- The deck of a transfer cart has an open bay about 900 mm long between cross plates. This piece supports the deck across the middle of that bay.
- Datum: cart centre line and deck underside.
- Load: 20 kPa on the deck; about 452 mm of deck length falls to this piece.
- It crosses four lengthwise webs, each 10 mm thick, with inner faces 455 and 605 mm to either side of the centre line. Each web has a slot from its top edge, 8.8 mm wide and 40.8 mm deep.
- Beams under the deck's edges have their inner faces 928 mm from the centre line.
- On one side, a switchgear plate begins 87 mm below the deck.
- All are welded together with the deck lying face down. 24 a year.

Between the inner webs the rib spans 910 mm and carries 0.020 × 452 = 9.0 N/mm. Simply supported, that is 0.94 kN m at the middle. An 8 × 80 mm section has a modulus of 8,530 mm³, so it sees 110 MPa even without help from the deck. At 40 mm deep it would see about 440 MPa, above the yield of S355. At 80 mm it still clears the switchgear plate by 7 mm.

The rib is cut by laser from 8 mm plate, which suits the webs' slots. Four notches, 40 mm deep and 10.8 mm wide, open downwards and lock over the webs as half laps. Their 0.8 mm of play lets each web be clamped against the notch's outer side before welding. The ends butt on the edge beams at 928 mm and are welded to them.

CAD program (CadQuery, mm):

```python
"""Middle rib. x runs across the cart from its centre line, and y up from the floor: the deck's underside is at y = 517."""

import cadquery as cq

HEIGHT = 530
MAT_T = 3
DECK_T = 10
DECK_TOP = HEIGHT - MAT_T
DECK_UNDER = DECK_TOP - DECK_T
PLATE_T = 8
WEB_T = 10
SLOT_PLAY = 0.8
WEBS = (455, 605)  # inner faces of a box beam's two webs
RIB_H, EDGE_BEAM_OUT = 80, 928  # the rib's height, and the edge beams' inner faces from the centre line


def span(x0, x1, y0, y1):
    """A plate between two x and two y."""
    return (
        cq.Workplane("XY")
        .center((x0 + x1) / 2, (y0 + y1) / 2)
        .rect(abs(x1 - x0), abs(y1 - y0))
        .extrude(PLATE_T)
    )


rib = span(-EDGE_BEAM_OUT, EDGE_BEAM_OUT, DECK_UNDER - RIB_H, DECK_UNDER)
for s in (-1, 1):
    for web in WEBS:
        rib = rib.cut(span(s * (web - SLOT_PLAY), s * (web + WEB_T), DECK_UNDER - RIB_H, DECK_UNDER - RIB_H / 2))

result = rib
```
